- 800 a year, for the pedestal of a palletizing robot. Each one supports one of the robot's four feet from below.
- Datum: the midpoint between two cross members, on the line halfway between two rows of bolts.
- The cross members are 80 mm high, and their facing sides are at ±245 mm along that line. A 25 mm steel plate lies on top of them and must be borne at the same height.
- The foot's round pad, about 173 mm across, stands on the plate, centred 23 mm to one side of the line and 3 mm from mid-length.
- M20 holes are tapped right through the plate, 45 mm to each side of the line.
- Worst load: 26 kN down at the pad, when the loaded arm stops hard.
- Dry, dusty hall.

Two things settle the section: it must be as high as the cross members, and it must pass between the M20 holes. The holes leave 70 mm between their edges, so a tube 60 mm wide clears each by 5 mm, and 80 mm of height brings it level under the plate.

It is rectangular tube in S235 with a 4 mm wall, sawn square to 490 mm and welded between the cross members. Taken as a simple beam with the load in the middle, the moment is 26 × 0.49 / 4 = 3.2 kN m. On about 23 cm³ that gives some 140 MPa, of the steel's 235. The plate and the pad's width lower it further, and I leave them out of the sum.

The long side stands upright; laid flat, the tube would be weaker and 20 mm too low.

CAD program (CadQuery, mm):

```python
"""Bearer tube."""

import cadquery as cq

FRAME_BACK = 610
TUBE = 80
TUBE_WALL = 4
TUBE_R = 2
BEARER = 60

wide = BEARER
high = TUBE
length = FRAME_BACK - 1.5 * TUBE
wall = TUBE_WALL

bore = (
    cq.Workplane("YZ")
    .rect(wide - 2 * wall, high - 2 * wall)
    .extrude(length / 2, both=True)
    .edges("|X")
    .fillet(TUBE_R)
)

tube = (
    cq.Workplane("YZ")
    .rect(wide, high)
    .extrude(length / 2, both=True)
    .edges("|X")
    .fillet(wall + TUBE_R)
    .cut(bore)
)

result = tube
```
